Between a robot's cast wall and its removable connector panel, something must keep water out of a cable port during daily washing with mild foam, to IP67. From the port's centre, the opening is 152 × 50 mm with 8 mm corners, the panel, of 3 mm aluminium, is 184 × 79 mm with 6 mm corners, and eight spacers 7 mm across, at (±85, ±20) and (±32, ±33), hold the two faces exactly 3 mm apart. We need 200 a year, and the part should keep hold of the spacers when a fitter takes it off.

Both faces are flat and their gap is set at 3 mm, so a plain frame cut from 4 mm closed-cell sponge sheet does the job. It is squeezed by 1 mm, a quarter of its thickness, whatever the screws' torque. EPDM stands warm water and mild foam. It must be the soft sponge: solid rubber of 60 Shore A would push back with about 4 MPa, or 27 kN over the frame, and bow the panel between its screws. Soft sponge takes less than 0.1 MPa, or 0.7 kN.

The outline follows the panel and the opening follows the port, which leaves a band 16 mm wide at the ends and 14.5 along the sides. Inside the spacer holes at least 5 mm of unbroken rubber remains, or 4.5 once the spacers stretch them, so water that creeps in at a screw still meets a seal before the port.

The holes are 6 mm for spacers of 7. Holes of 6.9 would have too little grip: in soft sheet a steel-rule die holds them only to about ±0.4 mm, so some would come out at 7.3 and drop their spacers. Holes of 6 come out at 6.4 at most and still grip, and frame and spacers are handled as one piece. A steel-rule die cuts the whole shape in one stroke.

The part in OpenSCAD (millimetres):

```openscad
// Panel gasket.

$fn = 96;

PORT_W = 152;
PORT_H = 50;
PORT_CORNER = 8;
PANEL_W = 184;
PANEL_H = 79;
PANEL_CORNER = 6;
PANEL_GASKET_T = 4;
PANEL_SPACER_D = 7;
SPACER_GRIP = 1;  // the holes are this much smaller than the spacers, as a die holds them only to 0.4 in soft sheet
PANEL_SCREWS = concat(
    [for (b = [-85, 85], z = [-20, 20]) [b, z]],
    [for (b = [-32, 32], z = [-33, 33]) [b, z]]
);

module rounded_rectangle(w, h, r) {
    offset(r = r)
        square([w - 2 * r, h - 2 * r], center = true);
}

// Plain holes through the sheet.
module holes(points, d) {
    for (p = points)
        translate(p)
            circle(d = d);
}

linear_extrude(height = PANEL_GASKET_T)
    difference() {
        rounded_rectangle(PANEL_W, PANEL_H, PANEL_CORNER);
        rounded_rectangle(PORT_W, PORT_H, PORT_CORNER);
        holes(PANEL_SCREWS, PANEL_SPACER_D - SPACER_GRIP);
    }
```
